To make the flat neck of a toy dinosaur look round, small ribs stand out from its sides, two on each. A rib is planted in a neck layer 2.5 mm thick, in a slot 3.9 x 2.4 mm whose centre is the datum. Along the slot's line, upward, the layer ends after about 10 mm and the neck's visible outline after 16 mm; downward, the jaw begins after 4.5 mm. The layer's outer face is 3.75 mm from the toy's middle, while the head is 11.25 mm and the body 19 mm to each side. A rib has no load but a child's fingers, which press it in and later knock against it. At 20,000 toys a year, 80,000 are used.

A half oval gives the neck a round section and has no corner on its crest to catch a finger. Cut by laser from 2.5 mm plywood, it fits the slot directly.

It stands 8.5 mm high, which puts its crest 12.25 mm from the toy's middle. That lies between the head's 11.25 mm and the body's 19 mm, so the neck widens toward the body.

The oval is 19.2 mm long, but its foot isn't in the middle. It reaches only 4 mm downward, short of the jaw, and 15.2 mm upward, almost to the neck's outline. About 5 mm of it overhangs the layer's edge.

The foot is 4 mm wide and 2.5 mm deep. It has 0.1 mm of squeeze in the slot and ends flush with the layer's far side. One shape serves all four places.

The model, in FreeCAD:

```python
"""Neck rib.

The origin is the slot's centre, on the layer's outer face; x runs upward along the slot's line, y out from the neck.
"""

import math

import FreeCAD as App
import Part
from FreeCAD import Vector

T = 2.5
PEG = 4  # width of the foot
NECK_RIB_FRONT, NECK_RIB_REAR, NECK_RIB_H = -4, 15.2, 8.5
front = NECK_RIB_FRONT
rear = NECK_RIB_REAR
height = NECK_RIB_H

ellipse = Part.Ellipse(Vector((front + rear) / 2, 0, 0), (rear - front) / 2, height)
arc = Part.ArcOfEllipse(ellipse, 0, math.pi).toShape()
foot = Part.makePolygon([
    Vector(front, 0, 0),
    Vector(-PEG / 2, 0, 0),
    Vector(-PEG / 2, -T, 0),
    Vector(PEG / 2, -T, 0),
    Vector(PEG / 2, 0, 0),
    Vector(rear, 0, 0),
])
profile = Part.Face(Part.Wire([arc] + foot.Edges))

upper = profile.extrude(Vector(0, 0, T / 2))
lower = profile.extrude(Vector(0, 0, -T / 2))
rib = upper.fuse(lower).removeSplitter()

result = rib
Part.show(result)
```
